Please design the fixed shell of a 5U rack drawer, 3,000 a year. Datum: x from the centre, y back from the front of the mounting ears, z up from the lower edge.

- Rack, EIA-310: panel 482.6 x 221.5 mm, screws on 465.1 x 146.05 mm centres, body under 450 mm wide. It hangs from the front posts only.
- Slides: outer faces 435 mm apart, 4.8 mm blind rivets at y 22 and 346, z 24.5.
- Drawer: 428 mm wide, top at z 210; shut, it reaches y 379, plus 3 mm in a slam.
- Latch nose: central, 38 mm wide, front face at y 2.3, tip at z 217.25. It drops 5.5 mm to release. Give it a strike with 3 mm of overlap or more, good for a 150 N tug.
- A separate panel will close the rear.

With the loaded drawer shut, the ears carry about 60 N m, the shell's own weight included. Indoor use, bonded to the rack, 5 kg at most.

The shell is one folded blank of 1.5 mm DC01: top, two sides, two ears and a front lip. A floor in the same sheet would add 2.0 kg to about 4.2 kg and break the limit, so there is none. Instead, 12 mm flanges stiffen the lower edges of the sides and give the rear panel a foot.

The lip is the latch's strike. It hangs down to z 213.25, so the nose overlaps it by 4 mm and clears it by 1.5 mm when pressed. It also leaves 3.25 mm above the drawer.

The sides are 438 mm apart outside, which puts their inner faces on the slides. The depth of 387 mm leaves 5 mm behind the drawer in a slam. The ears' slots are 11 x 7.1 mm.

The blank is laser cut. Lip, flanges and ears are folded before the two deep bends, with a relief where each flange starts. Two 6.35 mm holes near the rear hang it on the paint line. The powder coat is masked behind the ears for bonding.

The part in FreeCAD (millimetres):

```python
"""Housing."""

import FreeCAD as App
import Part
from FreeCAD import Vector

U, UNITS = 44.45, 5
PANEL_W, H = 482.6, UNITS * U - 0.8
RACK_PITCH_X, RACK_PITCH_Z = 465.1, 146.05
RACK_SLOT = (11, 7.1)
CORNER_R = 1
T = 1.5  # 16 gauge
W, DEPTH = 438, 387
LIP, LIP_W = 8.2, 428  # the front lip is the latch's strike
SILL, SILL_FROM, RELIEF = 12, 40, 2  # flanges under the sides
HANG_D, HANG_X, HANG_Y = 6.35, 193, 368
SLIDE_Z = 24.5
RIVET_HOLE = 5  # the rivet swells to fill it, so the slides can't slip
HOUSING_RIVETS = (22, 346)

X, Y, Z = Vector(1, 0, 0), Vector(0, 1, 0), Vector(0, 0, 1)


def line(a, b):
    return Part.LineSegment(a, b).toShape()


def bent(t, start, corner, end):
    """Section of a sheet whose middle line runs through the corners; the inside radius is one thickness."""
    u, v = (start - corner).normalize(), (end - corner).normalize()
    diagonal = (u + v).normalize()
    centre = corner + (u + v) * (1.5 * t)

    def arc(r):
        return Part.Arc(centre - v * r, centre - diagonal * r, centre - u * r).toShape()

    return Part.Face(Part.Wire([
        line(start - v * (t / 2), centre - v * (2 * t)),
        arc(2 * t),
        line(centre - u * (2 * t), end - u * (t / 2)),
        line(end - u * (t / 2), end + u * (t / 2)),
        line(end + u * (t / 2), centre - u * t),
        arc(t),
        line(centre - v * t, start + v * (t / 2)),
        line(start + v * (t / 2), start - v * (t / 2)),
    ]))


def slot(centre, along, across, length, width):
    """Face of a round-ended slot, length measured over the ends."""
    a = along * ((length - width) / 2)
    b = across * (width / 2)
    tip = along * (length / 2)
    return Part.Face(Part.Wire([
        line(centre - a + b, centre + a + b),
        Part.Arc(centre + a + b, centre + tip, centre + a - b).toShape(),
        line(centre + a - b, centre - a - b),
        Part.Arc(centre - a - b, centre - tip, centre - a + b).toShape(),
    ]))


bend, side, top = 2 * T, (W - T) / 2, H - T / 2
ear_root = W / 2 + T

housing = bent(
    T, Vector(0, DEPTH, top), Vector(side, DEPTH, top), Vector(side, DEPTH, 0)
).extrude(Y * -(DEPTH - bend))
housing = housing.fuse(
    bent(
        T, Vector(0, T / 2, H - LIP), Vector(0, T / 2, top), Vector(0, 2 * bend, top)
    ).extrude(X * (LIP_W / 2))
)
housing = housing.cut(Part.makeCylinder(HANG_D / 2, T, Vector(HANG_X, HANG_Y, H - T)))

# Flange under the side, with a relief at its front end
housing = housing.cut(Part.makeBox(W, DEPTH, bend, Vector(0, SILL_FROM, 0)))
housing = housing.cut(
    slot(Vector(0, SILL_FROM - RELIEF / 2, 0), Z, Y, 2 * (bend + RELIEF), RELIEF).extrude(X * W)
)
housing = housing.fuse(
    bent(
        T,
        Vector(side, DEPTH, 2 * bend),
        Vector(side, DEPTH, T / 2),
        Vector(W / 2 - SILL, DEPTH, T / 2),
    ).extrude(Y * -(DEPTH - SILL_FROM))
)

# Ear, slotted for EIA-310 posts
housing = housing.fuse(
    bent(
        T, Vector(side, 2 * bend, 0), Vector(side, T / 2, 0), Vector(ear_root + bend, T / 2, 0)
    ).extrude(Z * (H - bend))
)
ear = Part.makeBox(PANEL_W / 2 - ear_root, T, H, Vector(ear_root, 0, 0))
corners = [
    e for e in ear.Edges
    if abs(e.CenterOfMass.x - PANEL_W / 2) < 1e-6 and abs(e.CenterOfMass.y - T / 2) < 1e-6
]
ear = ear.makeFillet(CORNER_R, corners)
for z in (H / 2 - RACK_PITCH_Z / 2, H / 2 + RACK_PITCH_Z / 2):
    ear = ear.cut(slot(Vector(RACK_PITCH_X / 2, 0, z), X, Z, *RACK_SLOT).extrude(Y * T))
housing = housing.fuse(ear)

for y in HOUSING_RIVETS:
    housing = housing.cut(
        Part.makeCylinder(RIVET_HOLE / 2, T, Vector(W / 2 - T, y, SLIDE_Z), X)
    )

result = housing.fuse(housing.mirror(Vector(0, 0, 0), X)).removeSplitter()
Part.show(result)
```
